A flat motor winding is bonded to a steel plate and must be kept electrically apart from it. The winding measures 52 × 55 mm with 23 mm corner radii; from its centre a core of 10 × 13 mm, with 2 mm corners, passes into a pocket in the steel. One side of the winding is flush with the plate's edge, the other overhangs it by 4 mm, and two countersunk screw heads lie under it. The supply is 24 V, the winding gives off 8.4 W through this joint and may reach 120 °C, and its peak thrust of 23 N passes through the bond. Every 0.1 mm here widens the magnetic gap. The yearly need is 720.

Insulation wants thickness, while heat and magnetic force want none. PET film of 0.1 mm is ample for 24 V. Over the 2,170 mm² of winding that lies on the plate it costs 8.4 × 0.0001/(0.2 × 0.00217) = 1.9 K, and it stands the 120 °C limit.

The outline runs 0.5 mm past the winding all round, so the wire can't touch the plate's edge where the two are flush. The film also covers the screw heads. A 10.1 × 13.1 mm opening fits over the core with 0.05 mm to spare on each side, which centres the film during bonding.

Laser cutting from sheet needs no die for 720 simple pieces a year.

The model, in CadQuery:

```python
"""Coil liner. Insulating film between winding and yoke; it laps over the yoke's edges and screw heads."""

import cadquery as cq

COIL_L = 52
COIL_H = 55
COIL_LEG = 21
CORE_ROUND = 2
CORE_PLAY = 0.05
LINER_T, LINER_LAP = 0.1, 0.5


def coil_section(inset):
    """The winding's outline, or what lies so far inside it."""
    return (
        cq.Sketch()
        .rect(COIL_L - 2 * inset, COIL_H - 2 * inset)
        .vertices()
        .fillet(COIL_LEG + CORE_ROUND - inset)
        .reset()
    )


opening = cq.Workplane("XY").placeSketch(coil_section(COIL_LEG - CORE_PLAY)).extrude(LINER_T)
liner = cq.Workplane("XY").placeSketch(coil_section(-LINER_LAP)).extrude(LINER_T).cut(opening)

result = liner
```
